Design the ball container that sits on top of a portable tennis ball launcher. Balls run down through its open foot into the feeder.

Datum: the shoulder it rests on, Z = 0; X = 0 in the middle; Y rearward.

- Inside it stands a neck 280 mm wide, from Y -150 to 148, 35 mm high.
- M4 threads in the neck's sides at Y -60, Z 9 take thumb screws with 8 mm collars.
- Room for at least 75 balls of 65.4 to 68.6 mm; a heaped load weighs 66 N.
- The handle's legs rise at X ±68, Y 178. Its grip, 165 x 27 mm, slides down past the foot.
- The rear carries a battery hanger (two M4, 108 apart, Z 183) and a type plate (two 3 mm rivets, 58 apart, Z 67).
- Players want to see from the front how many balls are left.
- Limits: 400 mm wide, 500 long, 345 high. Sun and knocks; 4,000 a year.

A large thin bowl at 4,000 a year suits injection moulding. ABS takes knocks, and black pigment slows damage by the sun. The walls are 3 mm.

The foot fits over the neck with about 0.2 mm a side at its lower edge. From there the bowl flares to 344 mm at the rim, 270 mm up, so the mould's core leaves through the open top. It holds about 24 litres; at 57% packing and 0.157 litres a ball, that is some 87 balls, level.

The handle would otherwise push the bowl forward and cost volume. Instead the rear wall bulges into a channel in which the legs and grip rise. The channel is open below, but only about 45 mm deep there, so no ball drops out.

Two slots in the front, 32 to 36 mm wide and 113 mm high, show the balls and hold them in. A slide in the mould makes them.

Two 8.5 mm holes let the thumb screws' collars peg the foot to the neck. A raised cuff runs round the front and sides.

The model, in CadQuery:

```python
"""Hopper. Z is measured from the ground here: the shoulder, the brief's Z = 0, lies at Z = 405."""

import math
import cadquery as cq

WALL = 3
SHOULDER = (405, 143, -153.5, 360, 45, 151, 49)
NECK = [(405, 139.8, -150.3, 356.8, 41.8, 147.8, 45.8), (440, 139.1, -149.6, 356.8, 41.8, 147.1, 45.8)]
HOPPER_FOOT = [SHOULDER, (432, 143.8, -155, 370, 45, 152, 50)]
HOPPER = [(447, 148, -163, 440, 47, 152.7, 52), (540, 157.5, -177, 590, 46, 156.5, 60), (675, 169.5, -193.5, 1100, 46, 162, 70)]
CUFF = [(512, 153, -170, 530, 46, -64, 40), (545, 161, -175.5, 600, 46, -62, 40), (604, 166.3, -183.5, 750, 46, -60, 40),
        (622, 167.8, -190.5, 820, 48, -59, 40), (675, 172, -197, 1100, 49, -57, 40)]
CHANNEL = [(428, 102, 87, 195.5), (675, 121, 101, 219)]  # z, half width at the mouth and at the back, rear
CHANNEL_SILL = 456
SLOT = dict(x=41, z=520, height=113, top_width=36, bottom_width=32, corner=10)
HANGER_X, HANGER_Z = 54, 588
TYPE_PLATE_Z = 472
RIVET_X = 29
RIVET_D = 3
THUMB_Y = -60
THUMB_Z = 414
THUMB_COLLAR = 8


def polar(radius, angle):
    return radius * math.cos(math.radians(angle)), radius * math.sin(math.radians(angle))


def channel_row(z):
    (z0, *low), (z1, *high) = CHANNEL
    return [a + (b - a) * (z - z0) / (z1 - z0) for a, b in zip(low, high)]


CHANNEL_LEAN = math.degrees(math.atan2(CHANNEL[1][3] - CHANNEL[0][3], CHANNEL[1][0] - CHANNEL[0][0]))
HANGER, RIVETS = (cq.Plane((0, channel_row(z)[2], z), (-1, 0, 0), (0, *polar(1, -CHANNEL_LEAN))) for z in (HANGER_Z, TYPE_PLATE_Z))
NECK_SIDE = NECK[0][1] + (NECK[1][1] - NECK[0][1]) * (THUMB_Z - NECK[0][0]) / (NECK[1][0] - NECK[0][0])
HANGER_SCREWS, RIVET_HOLES = ([(s * x, 0) for s in (-1, 1)] for x in (HANGER_X, RIVET_X))


def plan(row, inset=0.0):
    """The outline of one row: a bowed front, straight sides and back, round corners."""
    z, half, front, bow, corner, rear, heel = row
    half, front, rear, bow = half - inset, front + inset, rear - inset, bow - inset
    side = front + bow - math.sqrt(bow**2 - half**2)
    outline = (
        cq.Workplane("XY")
        .moveTo(half, side)
        .lineTo(half, rear)
        .lineTo(-half, rear)
        .lineTo(-half, side)
        .threePointArc((0, front), (half, side))
        .close()
        .val()
    )
    sketch = (
        cq.Sketch()
        .face(outline)
        .vertices("<Y").fillet(corner - inset).reset()
        .vertices(">Y").fillet(heel - inset).reset()
    )
    return sketch.wires().val().moved(cq.Location((0, 0, z)))


def channel_plan(z, inset):
    mouth, back, rear = channel_row(z)
    outline = (
        cq.Workplane("XY")
        .polyline([(mouth + 3 - inset, 140), (back - inset, rear - inset), (inset - back, rear - inset), (inset - mouth - 3, 140)])
        .close()
        .val()
    )
    sketch = cq.Sketch().face(outline).vertices(">Y").fillet(7 - inset).reset()
    return sketch.wires().val().moved(cq.Location((0, 0, z)))


def loft(wires, ruled=False):
    return cq.Workplane(obj=cq.Solid.makeLoft(wires, ruled))


def space_above(origin, normal):
    """A block large enough to hold all of the hopper on the upper side of a plane."""
    return cq.Workplane(cq.Plane(origin, (1, 0, 0), normal)).box(1000, 1000, 1000, centered=(True, True, False))


def hopper_form(inset=0):
    """The hopper as a full body: foot, flared bowl, the raised cuff round its front and the channel for the handle."""
    channel = loft([channel_plan(row[0], inset) for row in CHANNEL]).intersect(
        space_above((0, channel_row(CHANNEL_SILL)[2], CHANNEL_SILL - inset), (0, -1, 3))
    )
    bowl_space = space_above((0, 0, HOPPER[0][0]), (0, 0, 1))
    upper, lower = channel.intersect(bowl_space), channel.cut(bowl_space)
    return (
        loft([plan(row, inset) for row in HOPPER])
        .union(upper)
        .edges(cq.selectors.BoxSelector((-130, 140, 450), (130, 170, 670)))
        .fillet(2 + inset)  # where the channel leaves the bowl
        .union(loft([plan(row, inset) for row in (*HOPPER_FOOT, HOPPER[0])], ruled=True))
        .union(lower)
        .union(loft([plan(row, inset) for row in CUFF], ruled=True))
    )


def slot_cutter():
    top, bottom, half = SLOT["top_width"] / 2, SLOT["bottom_width"] / 2, SLOT["height"] / 2
    profile = (
        cq.Sketch()
        .polygon([(-bottom, -half), (bottom, -half), (top, half), (-top, half), (-bottom, -half)])
        .vertices()
        .fillet(SLOT["corner"])
        .reset()
    )
    slot = cq.Workplane("XZ", origin=(0, -145, SLOT["z"])).placeSketch(profile).extrude(100, taper=-1)
    return slot.translate((-SLOT["x"], 0, 0)).union(slot.translate((SLOT["x"], 0, 0)))


def hopper_moulding():
    return hopper_form().cut(hopper_form(WALL)).cut(slot_cutter())


hopper = (
    hopper_moulding()
    .cut(cq.Workplane(HANGER).pushPoints(HANGER_SCREWS).circle(2.25).extrude(2 * WALL, both=True))
    .cut(cq.Workplane(RIVETS).pushPoints(RIVET_HOLES).circle(RIVET_D / 2 + 0.1).extrude(2 * WALL, both=True))
)
for s in (-1, 1):
    thumb_screw = cq.Workplane("YZ", origin=(s * NECK_SIDE, THUMB_Y, THUMB_Z)).circle(THUMB_COLLAR / 2 + 0.25).extrude(s * 2 * WALL)
    hopper = hopper.cut(thumb_screw)

result = hopper
```
